Two toothed-belt drives run along the outsides of a robot's forearm, one on each side, and each needs a cover that keeps spatter and dust off the belt; 240 a year, preferably all alike. From the wrist axis as datum, the joint face is a long oval, 96 high, with end centres at 0 and -272, and offers metal for M5 threads at (40, 0), (-73, ±40), (-200, ±40) and (-312, 0). The driven pulley sits at 0 and the motor pulley at -229.5 on one side and -148.5 on the other; pulley flanges are up to 35 across and stand out 10.7 from the face, and the motor shafts 11. The forearm swings past workpieces and clamps, so the cover should be slim, without sharp edges, and able to take a knock.

One shape serves both sides if the belt's room runs the whole length, so that either motor position fits. At 240 a year a sand casting in A356 suits a shell of 368 x 96; the pattern is cheap, and the wall can take a knock.

The cover stands out only 15 mm. The raw hollow is 11 deep, too shallow for the shafts and too rough to trust, so a way 42 wide and 12.5 deep is milled along it. That leaves 1.5 mm over the shafts, 1.8 over the pulleys and a wall of 2.5 there; elsewhere the top is 4. The joint face is milled in the same set-up, so the depth is true to it, and liquid gasket seals it.

The outer edge slopes back at 50° from the vertical and is rounded, so that it slides off an obstacle. Six M5 screws sit in counterbores 10.5 deep in the solid rim. The counterbores break out through the slope, and there cap heads, 5 high, would stand up to 1.8 proud and catch on an obstacle. The screws must therefore have button heads to ISO 7380, 2.75 high, which stay at least 0.7 below the slope; the model doesn't have these screws yet, only their holes.

The part in build123d (millimetres):

```python
"""Side cover."""

import math
from dataclasses import dataclass
from functools import cache
from build123d import *

DRAFT = 1.5
PITCH = {3: 0.5, 4: 0.7, 5: 0.8, 6: 1, 8: 1.25, 10: 1.5, 12: 1.75, 16: 2}
TAP_DRILL = {3: 2.5, 4: 3.3, 5: 4.2, 6: 5, 8: 6.8, 10: 8.5, 12: 10.2, 16: 14}
CLEARANCE = {3: 3.4, 4: 4.5, 5: 5.5, 6: 6.6, 8: 9, 10: 11, 16: 18}
COUNTERBORE = {3: 6.5, 4: 8, 5: 10, 6: 11, 8: 15, 10: 18, 16: 32}


def level(z):
    """Sketches in x, y; looks up."""
    return Plane.XY.offset(z)


def grid(us, vs):
    return [(u, v) for u in us for v in vs]


def outline(corners):
    """A face through corners (u, v) or (u, v, radius)."""
    ends = []
    for before, here, after in zip(corners[-1:] + corners[:-1], corners, corners[1:] + corners[:1]):
        p = Vector(here[:2])
        a, b = (Vector(before[:2]) - p).normalized(), (Vector(after[:2]) - p).normalized()
        r, half = here[2] if len(here) > 2 else 0, math.radians(a.get_angle(b)) / 2
        ends.append((p + a * r / math.tan(half), p + (a + b).normalized() * (r / math.sin(half) - r), p + b * r / math.tan(half)) if r else (p,))
    edges = []
    for corner, following in zip(ends, ends[1:] + ends[:1]):
        if len(corner) == 3:
            edges.append(Edge.make_three_point_arc(*corner))
        if (following[0] - corner[-1]).length > 1e-6:
            edges.append(Edge.make_line(corner[-1], following[0]))
    face = Face(Wire(edges))
    return face if face.normal_at().Z > 0 else outline(corners[::-1])


def rect(u0, u1, v0, v1, r=0):
    return outline([(u0, v0, r), (u1, v0, r), (u1, v1, r), (u0, v1, r)])


def pad(plane, sketch, amount, mode=Mode.ADD):
    extrude(plane * sketch, amount, dir=plane.z_dir, mode=mode)


def cut(plane, sketch, amount):
    pad(plane, sketch, amount, Mode.SUBTRACT)


def drafted(plane, sketch, *amounts, edge=0, draft=DRAFT):
    """A cast body that narrows away from the plane, one way or both, with its far edges rounded."""
    halves = []
    for amount in amounts:
        way = plane.z_dir * math.copysign(1, amount)
        half = Solid.extrude_taper(plane * (sketch if amount > 0 else -sketch), way * abs(amount), draft)
        far = max(half.faces(), key=lambda f: f.center().dot(way))
        halves.append(half.fillet(edge, far.edges()) if edge else half)
    return halves[0].fuse(*halves[1:]) if halves[1:] else halves[0]


@dataclass(frozen=True)
class Holes:
    """Like holes in one face. way: 1 if the face looks along the plane's normal, else -1. sink: depth of the counterbore; seat: its diameter under a washer."""
    plane: Plane
    points: list
    kind: str  # tap, tap through, clear, drill, ream or mark
    size: float
    depth: float
    way: int = 1
    sink: float = 0
    seat: float = 0

    def at(self, down=0):
        return [self.plane.location * Pos(*p) * Rot(0 if self.way > 0 else 180, 0, 0) * Pos(0, 0, -down) for p in self.points]

    def steps(self):
        """Diameter and depth of each step, from the mouth inward."""
        mouth = [(self.seat or COUNTERBORE[self.size], self.sink)] if self.sink else []
        if self.kind == "tap":
            return mouth + [(self.size, self.depth), (TAP_DRILL[self.size], self.depth + 3 * PITCH[self.size])]
        return mouth + [(CLEARANCE[self.size] if self.kind == "clear" else self.size, self.depth)]


def drill(*sets):
    for holes in sets:
        profile, top = [(0, 0)], 0
        for d, depth in holes.steps():
            profile, top = profile + [(d / 2, -top), (d / 2, -depth)], depth
        tool = Solid.revolve(Plane.XZ * outline(profile + [(0, -top)]), 360, Axis.Z)
        add([at * tool for at in holes.at()], mode=Mode.SUBTRACT)


FOREARM_H = 96
FOREARM_W = 130
CHEEK_OUT = 50
COVER_REAR = -272
COVER_SCREWS = [(COVER_REAR - 40, 0), *grid((-200, -73), (-40, 40))]
FRONT_SCREW = (40, 0)
SIDE_H = FOREARM_W / 2 - CHEEK_OUT
BELT_WAY_R, BELT_WAY_DEPTH = 21, 12.5  # milled from the joint face: 1.5 clear of the motor shafts and 1.8 of the pulleys
SIDE_HOLES = Holes(level(SIDE_H), COVER_SCREWS + [FRONT_SCREW], "clear", 5, SIDE_H, sink=10.5)  # for button heads; cap heads would stand proud of the slope


def stadium(r):
    return rect(COVER_REAR - r, r, -r, r, r)


@cache
def side_cover_skin():
    with BuildPart() as part:
        add(drafted(level(-2), stadium(FOREARM_H / 2), 6, draft=2))
        add(drafted(level(4), stadium(FOREARM_H / 2 - 0.5), SIDE_H - 4, edge=8, draft=50))
    return part.part


def side_cover_room():
    return drafted(level(-3), stadium(34), SIDE_H - 1, edge=2, draft=12)


with BuildPart() as part:
    add(side_cover_skin())
    add(side_cover_room(), mode=Mode.SUBTRACT)
    cut(level(0), stadium(60), -10)
    cut(level(0), stadium(BELT_WAY_R), BELT_WAY_DEPTH)
    drill(SIDE_HOLES)

result = part.part
```
